Design the top cover over the rear half of our cleaning robot's deck. Heights are from the deck, distances from the water swivel's axis.

The swivel's threaded neck, 36 mm across, comes up through the cover. Below it is a shoulder 44 across at 60.5 mm, on which the cover rests; a ring nut 54 across presses it down. A rope ring sweeps round above, its underside at 71 mm.

At both sides the cover laps over curved side covers, which are bonded to its underside across a gap of 0.3 mm. Their upper edges run 87 mm from the middle line at the swivel, 86 at 140 mm back and 59 at 270 back. A battery hatch begins 50.5 mm in front of the axis. The emergency stop button, 40 across and 38 high, stands on the deck 256 mm back and must be free to hit.

Full sun, rain, hands leaning on it. 300 a year.

A large, shallow, curved skin at 300 a year is work for vacuum forming: one simple tool, then trimming on the router. I use ASA for the sun, 2.5 mm thick, and paint it.

The rope ring sets the height. The crown is cut flat at 67 mm, 4 below the ring. Round the neck the lid dips to a flat floor, 62 across with its top at 63, so the nut sits in a dimple and the lid's underside meets the shoulder at 60.5. The 37 mm hole clears the neck by half a millimetre all round.

The lid laps 9 mm over the side covers, which sheds rain outward and hides their edges. At the rear, a notch 70 wide at its head opens to 96 and leaves the stop button free. The front edge keeps a 1 mm seam to the hatch. A raised spine along the middle meets the sides in a crease of up to 40 degrees. It is drawn sharp; the tool must round it to 3 mm.

The part in build123d (millimetres):

```python
"""Hood lid."""

import functools
import math
from bisect import bisect
from itertools import accumulate
from build123d import *

DECK_Z = 190
HOOD_WALL, HOOD_GAP, HOOD_FULL, HOOD_SKIRT = 2.5, 0.3, 3.5, 6
HOOD_ROWS = ((323, 128, 14), (260, 137, 27), (130, 138, 53), (0, 138, 62))
SPINE_ROWS = ((285, 42, 18), (240, 48, 35), (130, 54, 61), (0, 56, 70))
LID_EDGE = ((62, 330), (68, 270), (96, 140), (94, 0))  # half width at y; the last pair is not used: the edge runs straight past the swivel, at 96
LID_NOTCH = ((48, 330), (35, 222))
MAST_NOTCH = 31
NOSE_SEAM, TAIL_SEAM, SEAM = -258, -50, 1  # the battery's hatch lies between the two
HOOD_SPANS = {"nose": (-340, NOSE_SEAM - SEAM / 2), "hatch": (NOSE_SEAM + SEAM / 2, TAIL_SEAM - SEAM / 2), "tail": (TAIL_SEAM + SEAM / 2, 340)}
DIMPLE_D, DIMPLE_Z, CROWN_Z = 62, 253, 257
SWIVEL_NECK = (36, 1.5)
BOND = 0.2
XP = (1, 0, 0)
YP = (0, 1, 0)
ZP = (0, 0, 1)


def at(x, y, z, axis=ZP, across=None):
    """A place whose z points along axis; a screw there has its head on that side."""
    return Location(Plane((x, y, z), x_dir=across or (YP if abs(axis[0]) == 1 else XP), z_dir=axis))


def corners(points, closed=True):
    """The lines and arcs through points (x, y) or (x, y, radius)."""
    spots, stops = [Vector(p[0], p[1]) for p in points], []
    for k, (p, here) in enumerate(zip(points, spots)):
        if len(p) < 3 or not p[2]:
            stops.append([here])
            continue
        a, b = (spots[k - 1] - here).normalized(), (spots[(k + 1) % len(spots)] - here).normalized()
        half = math.radians(a.get_angle(b)) / 2
        stops.append([here + a * (p[2] / math.tan(half)), here + (a + b).normalized() * (p[2] / math.sin(half) - p[2]), here + b * (p[2] / math.tan(half))])
    edges = []
    for k, stop in enumerate(stops):
        if len(stop) == 3:
            edges.append(Edge.make_three_point_arc(*stop))
        after = stops[(k + 1) % len(stops)][0]
        if (closed or k + 1 < len(stops)) and (after - stop[-1]).length > 1e-6:
            edges.append(Edge.make_line(stop[-1], after))
    return Wire(edges)


def outline(points):
    """A face inside these corners, looking up."""
    area = sum(a[0] * b[1] - b[0] * a[1] for a, b in zip(points, [*points[1:], points[0]]))
    return Face(corners(list(points) if area > 0 else list(points)[::-1]))


def beside(points, t, closed=False):
    """The corners that lie t to the left of these, with their radii."""
    out = []
    for k, p in enumerate(points):
        before, after = (points[k - 1] if closed or k else None), (points[(k + 1) % len(points)] if closed or k + 1 < len(points) else None)
        ways = [Vector(b[0] - a[0], b[1] - a[1]).normalized() for a, b in ((before, p), (p, after)) if a and b]
        left = Vector(-ways[0].Y - ways[-1].Y, ways[0].X + ways[-1].X) / (1 + ways[0].dot(ways[-1]))
        radius = p[2] - math.copysign(1, ways[0].cross(ways[-1]).Z) * t if len(p) > 2 and p[2] else 0
        out.append((p[0] + left.X * t, p[1] + left.Y * t, max(radius, 0)))
    return out


def mirrored(points):
    """A whole outline from its half on +x."""
    return [*points, *((-p[0], *p[1:]) for p in points[::-1] if p[0])]


def take(tool, places):
    add([p * tool for p in places], mode=Mode.SUBTRACT)


def drill(places, d, depth, point=False):
    """Holes from each place into the work; a blind one ends in the drill's point."""
    take(Solid.revolve(Plane.XZ * outline([(0, 0), (d / 2, 0), (d / 2, -depth), (0, -depth - 0.3 * d * point)]), 360, Axis.Z), places)


def slab(x0, x1, y0, y1, z0, z1, mode=Mode.ADD):
    add(Solid.make_box(x1 - x0, y1 - y0, z1 - z0, Plane((x0, y0, z0))), mode=mode)


def upright(face, z0, z1, mode=Mode.ADD):
    extrude(Plane.XY.offset(z0) * face, z1 - z0, dir=ZP, mode=mode)


def section(x, y0, y1, z0, z1, n, mid, slope, side):
    """The outline across X at x: y0 to y1 wide at height mid, z0 to z1 high. n: 2 an ellipse, 3 full, 6 nearly square; (above, below) if they differ. Both halves lean in from mid by slope, the draft."""
    y, half, edges = (y0 + y1) / 2, (y1 - y0) / 2, []
    for high, power in zip((z1 - mid, z0 - mid), n if isinstance(n, tuple) else (n, n)):
        if abs(high) < 1e-6:
            edges.append(Edge.make_line((x, y1, mid), (x, y0, mid)))
            continue
        lean = min(slope * abs(high), 0.6 * half)
        turns = [k * math.pi / 400 for k in range(401)]
        rise = [abs(math.sin(t)) ** (2 / power) if 0 < k < 400 else 0 for k, t in enumerate(turns)]
        fine = [Vector(x, y + (half - lean * r) * math.copysign(abs(math.cos(t)) ** (2 / power), math.cos(t)), mid + high * r) for t, r in zip(turns, rise)]
        run = [0, *accumulate((b - a).length for a, b in zip(fine, fine[1:]))]
        spots = [(bisect(run, s := run[-1] * k / 12) - 1, s) for k in range(1, 12)]
        points = [fine[0], *(fine[i] + (fine[i + 1] - fine[i]) * ((s - run[i]) / (run[i + 1] - run[i])) for i, s in spots), fine[-1]]
        ways = [Vector(0, -lean, way * high).normalized() * (run[-1] / 12) for way in (1, -1)]
        edges.append(Edge.make_spline(points, ways, parameters=list(range(13)), scale=False))
    return Wire([edges[side < 0], Edge.make_line((x, y0, mid), (x, y1, mid))] if side else edges)


def rounded(s, depth, how):
    """Rows that close the end s over depth: a "dome", a barrel about "y" or "z" (which narrows at its tip, for draft), or "flat" with an edge of that radius."""
    x, y0, y1, z0, z1, n, mid = s
    y, out = (y0 + y1) / 2, []
    for f in (0.12, 0.2, 0.3, 0.4, 0.5, 0.6, 0.7, 0.8, 0.87, 0.93, 0.97, 0.99, 1):
        fy, fz = {"dome": (f, f), "y": (1, f), "z": (f, 1 - (1 - f) ** 4 * 1.3), "flat": (1, 1)}[how]
        edge = abs(depth) * (1 - f) * (how == "flat")
        out.append((x + depth * (1 - math.sqrt(1 - f * f)), y + (y0 - y) * fy + edge, y + (y1 - y) * fy - edge, mid + (z0 - mid) * fz + edge, mid + (z1 - mid) * fz - edge, n, mid))
    return out


def even(rows, step=15):
    """Rows at even steps, on curves that pass through the given ones and never overshoot them: a loft through uneven sections bulges."""
    flat = [(*r[:5], *(r[5] if isinstance(r[5], tuple) else (r[5], r[5])), r[6]) for r in rows]
    steps = [math.hypot(b[0] - a[0], max(abs(v - u) for u, v in zip(a[1:5], b[1:5]))) for a, b in zip(flat, flat[1:])]
    rates = [[(v - u) / h for u, v in zip(a, b)] for a, b, h in zip(flat, flat[1:], steps)]
    slopes = [rates[0], *([2 * p * q / (p + q) if p * q > 0 else 0 for p, q in zip(a, b)] for a, b in zip(rates, rates[1:])), rates[-1]]
    out, count = [], max(round(sum(steps) / step), 20)
    for i in range(count):
        s, k = i * sum(steps) / (count - 1), 0
        while k < len(steps) - 1 and s > steps[k]:
            s, k = s - steps[k], k + 1
        t, h = s / steps[k], steps[k]
        r = [(1 + 2 * t) * (1 - t) ** 2 * a + t * (1 - t) ** 2 * h * p + t * t * (3 - 2 * t) * b + t * t * (t - 1) * h * q for a, b, p, q in zip(flat[k], flat[k + 1], slopes[k], slopes[k + 1])]
        out.append((*r[:5], (r[5], r[6]), r[7]))
    return out


def laid(rows, wall, start, end, past):
    rows = [(*r[:5], r[5] if len(r) > 5 else 2.5, r[6] if len(r) > 6 else (r[3] + r[4]) / 2) for r in rows]
    if wall:
        slope = lambda k, i: (rows[min(k + 1, len(rows) - 1)][i] - rows[max(k - 1, 0)][i]) / (rows[min(k + 1, len(rows) - 1)][0] - rows[max(k - 1, 0)][0])
        rows = [(r[0], *(r[i] + wall * math.hypot(1, slope(k, i)) * (1 if i % 2 else -1) for i in range(1, 5)), *r[5:]) for k, r in enumerate(rows)]
    for way, how in ((1, start), (-1, end)):
        first, rest = (rows[0], rows[1:]) if way > 0 else (rows[-1], rows[-2::-1])
        first = (first[0] + way * (wall if how else -past * bool(wall)), *first[1:])
        rows = ((rounded(first, way * max(how[0] - 0.6 * wall, 1), how[1]) if how else [first]) + rest)[::way]
    return even(rows, 11)


def body(rows, wall=0.0, start=None, end=None, side=0, past=1.0, draft=1.5, at=Plane.XY):
    """A smooth solid along X through rows (x, y0, y1, z0, z1, n, mid); n and mid may be left off; mid = z0 (a flat bottom) is for solid bodies with square or dome ends only.
    start, end: (depth, "dome", "y", "z" or "flat") closes that end inside the first or last x, round or with an edge radius, and the next row lies further in than depth; None cuts it square and leaves it open.
    With wall: the room inside, which runs past an open end. side: 1 or -1 gives only what lies above or below mid; a room then reaches 1 past it, so that a half shell is the one less the other. at: where X, Y and Z lie."""
    rows = [(*r[:6], r[6] - side * bool(wall)) for r in laid(rows, wall, start, end, past)]
    near = [(rows[max(k - 1, 0)], rows[min(k + 1, len(rows) - 1)]) for k in range(len(rows))]
    steep = [min(math.hypot(1, max(abs(b[1] - a[1]), abs(b[2] - a[2])) / (b[0] - a[0])), 4) for a, b in near]
    return Solid.make_loft([at * section(*r, math.tan(math.radians(draft)) * s, side) for r, s in zip(rows, steep)])


LENGTHWISE = Plane((0, 0, 0), x_dir=YP, z_dir=ZP)  # rows run along y, and their widths toward -x


def hood_rows(rows, full):
    return [(s * y, -half, half, -high - 2 * HOOD_SKIRT, high, full, -HOOD_SKIRT) for s, some in ((-1, rows), (1, rows[-2::-1])) for y, half, high in some]


@functools.cache
def hood_body(wall):
    """The hood's dome, wall inside the flanks' outer face; it is fuller inside, for an even wall. It runs on below the deck, where it is trimmed."""
    return body(hood_rows(HOOD_ROWS, HOOD_FULL + 0.025 * wall), wall, (12, "dome"), (12, "dome"), side=1, draft=4, at=LENGTHWISE)


@functools.cache
def lid_body(wall):
    """What lies under the lid, wall inside its outer face: the dome with its spine, a flat crown and the dimple for the ring nut."""
    floor = DIMPLE_Z - DECK_Z
    crown = beside([(0, floor), (DIMPLE_D / 2, floor, 5), (DIMPLE_D / 2 + 13, CROWN_Z - DECK_Z, 6), (200, CROWN_Z - DECK_Z)], -wall)
    with BuildPart() as lid:
        add(hood_body(wall - HOOD_WALL - HOOD_GAP))
        add(body(hood_rows(SPINE_ROWS, 5 + 0.15 * wall), wall, (14, "dome"), (14, "dome"), side=1, draft=4, at=LENGTHWISE))
        revolve(Plane.XZ * outline([*crown, (200, 90), (0, 90)]), Axis.Z, mode=Mode.SUBTRACT)
    return lid.part


def lid_edge(inset=0):
    """The line along which the lid laps over the right flank."""
    half = [(x - inset, y, 250 if 0 < k < 3 else 0) for k, (x, y) in enumerate(LID_EDGE[:3])]
    return [*((x, -y, r) for x, y, r in half), *half[::-1]]


def lid_plan():
    (mouth, end), (head, depth) = LID_NOTCH
    right = [(MAST_NOTCH, NOSE_SEAM), (mouth, -end), *lid_edge(), (mouth, end), (head, depth, 12)]
    return outline(mirrored(right))


@functools.cache
def whole_lid():
    with BuildPart() as lid:
        add(lid_body(0))
        add(lid_body(HOOD_WALL), mode=Mode.SUBTRACT)
        upright(lid_plan(), BOND, 90, Mode.INTERSECT)
        drill([at(0, 0, 90)], SWIVEL_NECK[0] + 1, 90)
    return lid.part


span = "tail"

whole = whole_lid()
with BuildPart() as lid:
    add(whole)
    slab(0 if span == "nose" else -150, 150, *HOOD_SPANS[span], -1, 90, Mode.INTERSECT)

result = lid.part
```
